- Keeps chips and stray leads off the control board in a router's base.
- Datum: top of the floor it stands on, middle of the machine; x right, y rear, z up.
- Board: x -95 to 55, y 150 to 254. Leads run over its plugs up to z 27.
- Floor fixings: M3 threads at (-85, 97) and (47, 97).
- Rear plate: inner face at y 256, with M3 threads at x -98 and 60, z 36. The board's sockets look out through it from z 3 to 21.5.
- Underside of the bed: z 43.
- A 9.5 mm conduit arrives from the front at x -26, z 16, in a ribbed grommet for a 13 mm hole in 1 mm sheet.
- Other leads come in from both sides. Cooling air rises through the floor between y 112 and 144 and must pass over the board to the rear.
- 500 a year; it comes off whenever a plug is changed.

The cover carries nothing but itself, so it is 1 mm galvanised steel, laser cut, with all bends parallel. It can be folded on a plain brake, and the grommet gets the sheet thickness it is made for.

From the front the section is a foot, a wall at y 105, a roof and two tabs at the rear. The wall stands in front of the air slots, so the air rises inside and is led over the board. The roof's underside is at z 28, 1 mm above the highest lead. The sides stay open for the leads that come from left and right.

The two rear tabs are 14 mm wide and rise to z 41, 2 mm under the bed. The sheet between them is cut away. Two screws in the foot and two in the tabs hold the cover, and all four can be reached once the bed is out. The conduit's grommet sits in the round top of a slot that runs down through the wall and on through the foot to its front edge. With a hole closed all round, the cover would stay threaded on the conduit and its leads and could not be lifted off to change a plug. The slot is 13 mm wide in the wall, but 18 mm wide in the foot and the bend, up to z 3, because the grommet's rim is 16 mm across and has to pass there. The cover lifts off, and the grommet stays on the conduit.

The model, in CadQuery:

```python
"""Board cover."""

import cadquery as cq

clear = {3: 3.4, 4: 4.5, 5: 5.5}  # clearance holes
rail_len = 512
sheet_t = 1
tray_end = 253
tray_tab_w = 14
bush_hole = 13
conduit_hole = (-26, 16)
rim_slot_w, rim_slot_h = 18, 3  # lets the grommet's rim, 16 across, through foot and bend
lid_x, lid_front, lid_foot, lid_h, lid_tab_top, lid_tab_hole = (-105, 67), 105, 13, 29, 41, 36
lid_screws = [(-85, lid_front - 8), (47, lid_front - 8)]
lid_tabs = (lid_x[0] + tray_tab_w / 2, lid_x[1] - tray_tab_w / 2)


def round_bends(body, corners, r):
    """Fillets the edges along x that pass through corners (y, z)."""
    mid = sum(lid_x) / 2
    edges = [body.edges(cq.selectors.NearestToPointSelector((mid, y, z))).val() for y, z in corners]
    return body.newObject(edges).fillet(r)


def block(xs, ys, zs):
    return cq.Workplane("XY", origin=(xs[0], ys[0], zs[0])).box(
        xs[1] - xs[0], ys[1] - ys[0], zs[1] - zs[0], centered=False
    )


t, end = sheet_t, rail_len / 2

# folded sheet, bent with an inside radius of one thickness
part = (
    cq.Workplane("YZ", origin=(lid_x[0], 0, 0))
    .polyline([
        (lid_front - lid_foot, 0),
        (lid_front, 0),
        (lid_front, lid_h - t),
        (end, lid_h - t),
        (end, lid_tab_top),
        (end - t, lid_tab_top),
        (end - t, lid_h),
        (lid_front - t, lid_h),
        (lid_front - t, t),
        (lid_front - lid_foot, t),
    ])
    .close()
    .extrude(lid_x[1] - lid_x[0])
)
part = round_bends(part, [(lid_front, 0), (lid_front - t, lid_h), (end, lid_h - t)], 2 * t)
part = round_bends(part, [(lid_front - t, t), (lid_front, lid_h - t), (end - t, lid_h)], t)

part = part.cut(block((lid_x[0] + tray_tab_w, lid_x[1] - tray_tab_w), (tray_end, end), (0, lid_tab_top)))
part = part.cut(
    cq.Workplane("XZ", origin=(0, end, 0))
    .pushPoints([(x, lid_tab_hole) for x in lid_tabs])
    .circle(clear[3] / 2)
    .extrude(t)
)
part = part.cut(
    cq.Workplane("XZ", origin=(0, lid_front, 0))
    .pushPoints([conduit_hole])
    .circle(bush_hole / 2)
    .extrude(t)
)
x, z = conduit_hole  # open downward, so that the cover lifts off the conduit
part = part.cut(block((x - bush_hole / 2, x + bush_hole / 2), (lid_front - t, lid_front), (0, z)))
part = part.cut(block((x - rim_slot_w / 2, x + rim_slot_w / 2), (lid_front - lid_foot, lid_front), (0, rim_slot_h)))
part = part.cut(cq.Workplane("XY").pushPoints(lid_screws).circle(clear[3] / 2).extrude(t))

result = part
```
